This part carries the turning upper half of a laboratory motion table, about 100 kg with load, and houses that axis's motor; 30 a year, 0 to 40 °C. Take z from its underside and x to the right. Below are a base plate (four M10 on a 256 circle, 6 mm dowels at (100, −72) and (−100, 72)) and a 217 cover seated at z = 4, with six M3 on 206. Electrical parts take M3 screws at z = 25, at (−82.9, ±23), (±23, 82.9), (33.5, −80.8) and (81, ±20). A 160 stator is bonded in from z = 35 to 55. A steel bearing cartridge, 134.9 across from z = 65 to 143, has a 164 flange above, 14 thick, with eight M6 on 148. A socket plate, M3 on a 45 square, sits at x = 112.5, z = 81.5; its wires go down to z = 25. Someone may push sideways with 500 N at z = 444.

The push gives 500 x 0.444 = 222 N m at the foot, so a broad foot and true bores matter more than strength. I turn it from 6061-T6 bar, because nearly every interface is round and bar needs no pattern. The flats, holes and socket pocket are milled afterwards.

The foot is 225 square and 32 thick, deep enough for M10 threads in aluminium. Two screws stand 203 from the far edge, so each sees about 222 / (2 x 0.203) = 550 N. The bore steps inward from below: 218 for the cover, 198 for the electrical space, 160.15 for the bonded stator. Above it, a 135 bore leaves the cartridge 0.1 play, and the cartridge's flange sits in a 165 recess.

The socket opens into a 36 square pocket, 33 deep. A 16 bore drops from there to the electrical space. It passes the stator's seat with 2.4 of wall.

The part in CadQuery (millimetres):

```python
"""Pedestal. Here z = 0 is the underside of the base plate, so the pedestal's own underside is at z = 15."""

import math
import cadquery as cq

STATOR_BOND = 0.15  # gap for epoxy round a stator
TIGHT = 0.02  # a dowel's interference
LEAD = 0.5  # lead-in chamfer
REAM = 0.2  # a reamed hole is drilled so much smaller
PITCH = {3: 0.5, 4: 0.7, 5: 0.8, 6: 1, 8: 1.25, 10: 1.5}
CORE = {3: 2.5, 4: 3.3, 5: 4.2, 6: 5, 8: 6.8, 10: 8.5}
POINT = 140  # carbide drills
RUN_ON = 3  # pitches of core hole under a blind thread


def polar(r, angle):
    return (r * math.cos(math.radians(angle)), r * math.sin(math.radians(angle)))


def circle(pcd, count, start=0):
    return [polar(pcd / 2, start + 360 * k / count) for k in range(count)]


def square(pitch):
    return [(x * pitch / 2, y * pitch / 2) for x, y in ((1, 1), (-1, 1), (-1, -1), (1, -1))]


def turn(points, angle):
    c, s = polar(1, angle)
    return [(x * c - y * s, x * s + y * c) for x, y in points]


ROOM = 21  # deck to lid
STACK_END = -10
LARGE_NUT = (80, 2, 105, 95, 15)  # KM16
LARGE_MOTOR = (160, 117, 100)
LARGE_SEAT = LARGE_MOTOR[0] + STATOR_BOND
AZIMUTH_STACK = 20
SMALL_SCALE, LARGE_SCALE = 75, 130  # encoder rings; bore 20 less, screws on 10 less
LARGE_SHIFT = (LARGE_SCALE - SMALL_SCALE) / 2  # head, board and plug stand so much further out on the azimuth
LARGE_NUT_SEAT = STACK_END - AZIMUTH_STACK - 1 - LARGE_NUT[4]
LARGE_DOWEL = (6, 16)
DECK_PCD = 120
DECK_SCREWS = circle(DECK_PCD, 8, 22.5)
DECK_U, DECK_V = DECK_SCREWS[0]
HEAD_AT = 90
BOARD_AT = 180
PLUG_AT = -22.5
DECK_THREAD = 10.5
HARNESS_PLUG_Y = {"azimuth": -81, "tilt": -45, "spin": -61, "well": 27}  # of its two screws
HARNESS_PLUG_PITCH = 40
PLATE_T = 15
FOOT_W, FOOT_D, FOOT_TOP = 225, 292, 47
FOOT_SCREWS = circle(256, 4, 45)
FOOT_DOWELS = [(100, -72), (-100, 72)]
BODY_D, BODY_DIAGONAL = 236, 220
SHOULDER_Z, CROWN, SHOULDER_D, SHOULDER_TOP = 135, (220, 151.5, -120), 192, 168
STEP_D, PEDESTAL_TOP = 188, 172
BOTTOM_D = 218
BOTTOM_Z = 19
BOTTOM_ROOM = 198
BOTTOM_SCREWS = circle(206, 6, 30)
COVER_THREAD = 7
AZIMUTH_DECK = BOTTOM_Z + ROOM
LOWER_BEARING_Z = AZIMUTH_DECK - LARGE_NUT_SEAT
SOCKET_Z = 96.5
SOCKET_PLATE_SCREWS = square(45)
SOCKET_POCKET, SOCKET_POCKET_R, SOCKET_POCKET_DEEP = 36, 5.5, 33
DROP_D, DROP_X = 16, 90.5  # cable bore in the pedestal's wall
M6_THREAD = 13
BEARING_LIP = 6
AZIMUTH_CARTRIDGE_D, AZIMUTH_CARTRIDGE_FLANGE, AZIMUTH_CARTRIDGE_Z = 135, 164, PEDESTAL_TOP - 14
AZIMUTH_CARTRIDGE_SCREWS = circle(148, 8)
STATOR_SEAT_Z = AZIMUTH_DECK - STACK_END + AZIMUTH_STACK
PEDESTAL = ([(FOOT_D, PLATE_T, LEAD), (FOOT_D, FOOT_TOP, LEAD), (BODY_D, FOOT_TOP), (BODY_D, SHOULDER_Z), CROWN, (SHOULDER_D, SHOULDER_TOP),
             (STEP_D, SHOULDER_TOP), (STEP_D, PEDESTAL_TOP, -2)],
            [(BOTTOM_D, PLATE_T, LEAD), (BOTTOM_D, BOTTOM_Z), (BOTTOM_ROOM, BOTTOM_Z, LEAD), (BOTTOM_ROOM, AZIMUTH_DECK), (LARGE_SEAT, AZIMUTH_DECK, 1),
             (LARGE_SEAT, STATOR_SEAT_Z), (LARGE_MOTOR[0] - 4, STATOR_SEAT_Z), (LARGE_MOTOR[0] - 4, LOWER_BEARING_Z - BEARING_LIP),
             (AZIMUTH_CARTRIDGE_D, LOWER_BEARING_Z - BEARING_LIP, LEAD), (AZIMUTH_CARTRIDGE_D, AZIMUTH_CARTRIDGE_Z, 1),
             (AZIMUTH_CARTRIDGE_FLANGE + 1, AZIMUTH_CARTRIDGE_Z), (AZIMUTH_CARTRIDGE_FLANGE + 1, PEDESTAL_TOP, LEAD)])


def section(outside, inside):
    rows = outside + inside[::-1]
    points = [(row[0] / 2, row[1]) for row in rows]
    half = cq.Sketch().polygon(points + points[:1])
    for d, z, edge in (row for row in rows if len(row) > 2):
        corner = half.reset().vertices(cq.selectors.NearestToPointSelector((d / 2, z, 0)))
        half = corner.chamfer(edge) if edge > 0 else corner.fillet(-edge)
    return half.reset()


def turned(outside, inside):
    return cq.Workplane("XZ").placeSketch(section(outside, inside)).revolve(360, (0, 0, 0), (0, 1, 0))


def cone(d):
    """Height of a drill's point."""
    return d / 2 / math.tan(math.radians(POINT / 2))


def hole_form(*rows):
    return turned(list(rows), [(0, rows[0][1] - cone(rows[0][0])), (0, 0)]).val()


def on(z, points, down=False):
    """Places on a face square to the axis; holes go into the face from above, or from below."""
    return cq.Workplane("XY").pushPoints([cq.Location((x, y, z), (180 if down else 0, 0, 0)) for x, y in points])


def tapped(places, size, depth):
    floor = -depth - RUN_ON * PITCH[size]
    form = hole_form((CORE[size], floor), (CORE[size], -depth), (size, -depth), (size, 0))
    return places.eachpoint(lambda at: form.moved(at), True)


def drilled(places, d, depth):
    form = hole_form((d, -depth), (d, 0))
    return places.eachpoint(lambda at: form.moved(at), True)


def dowel_seat(places, dowel):
    reamed, depth = dowel[0] - TIGHT, dowel[1] / 2
    form = hole_form((dowel[0] - REAM, -depth - 1), (dowel[0] - REAM, -depth), (reamed, -depth), (reamed, 0))
    return places.eachpoint(lambda at: form.moved(at), True)


def deck_holes(shift=0, head=HEAD_AT, board=BOARD_AT, plug=PLUG_AT):
    """Where bracket, board and motor plug are screwed to a deck."""
    pair = [(DECK_U + shift, DECK_V), (DECK_U + shift, -DECK_V)]
    return turn(pair, head) + turn(pair, board) + [polar(DECK_PCD / 2 + shift, plug)]


def harness_plug_holes(place):
    return [(side * HARNESS_PLUG_PITCH / 2, HARNESS_PLUG_Y[place]) for side in (1, -1)]


def under(points):
    """A drive's points as seen from a frame whose z runs the other way."""
    return [(-y, -x) for x, y in points]


SOCKET_FACE = cq.Plane(origin=(FOOT_W / 2, 0, SOCKET_Z), xDir=(0, 1, 0), normal=(1, 0, 0))

blank = cq.Workplane("XY").rect(FOOT_W, FOOT_W).extrude(PEDESTAL_TOP)
corners = (
    cq.Workplane("XY", origin=(0, 0, FOOT_TOP))
    .circle(FOOT_D)
    .polygon(4, BODY_DIAGONAL * math.sqrt(2))
    .extrude(PEDESTAL_TOP)
)
foot_holes = cq.Workplane("XY", origin=(0, 0, FOOT_TOP)).pushPoints(FOOT_SCREWS).circle(10 / 2).extrude(-FOOT_TOP)
socket_pocket = (
    cq.Workplane(SOCKET_FACE)
    .rect(SOCKET_POCKET, SOCKET_POCKET)
    .extrude(-SOCKET_POCKET_DEEP)
    .edges("|X")
    .fillet(SOCKET_POCKET_R)
)
deck_points = under(deck_holes(LARGE_SHIFT) + harness_plug_holes("azimuth"))

pedestal = (
    turned(*PEDESTAL)
    .intersect(blank)
    .cut(corners)
    .cut(foot_holes)
    .cut(tapped(on(AZIMUTH_CARTRIDGE_Z, AZIMUTH_CARTRIDGE_SCREWS), 6, M6_THREAD + 1))
    .cut(dowel_seat(on(PLATE_T, FOOT_DOWELS, down=True), LARGE_DOWEL))
    .cut(tapped(on(BOTTOM_Z, BOTTOM_SCREWS, down=True), 3, COVER_THREAD))
    .cut(tapped(on(AZIMUTH_DECK, deck_points, down=True), 3, DECK_THREAD))
    .cut(drilled(on(AZIMUTH_DECK, [(DROP_X, 0)], down=True), DROP_D, SOCKET_Z - AZIMUTH_DECK))
    .cut(socket_pocket)
    .cut(tapped(cq.Workplane(SOCKET_FACE).pushPoints(SOCKET_PLATE_SCREWS), 3, COVER_THREAD))
)

result = pedestal
```
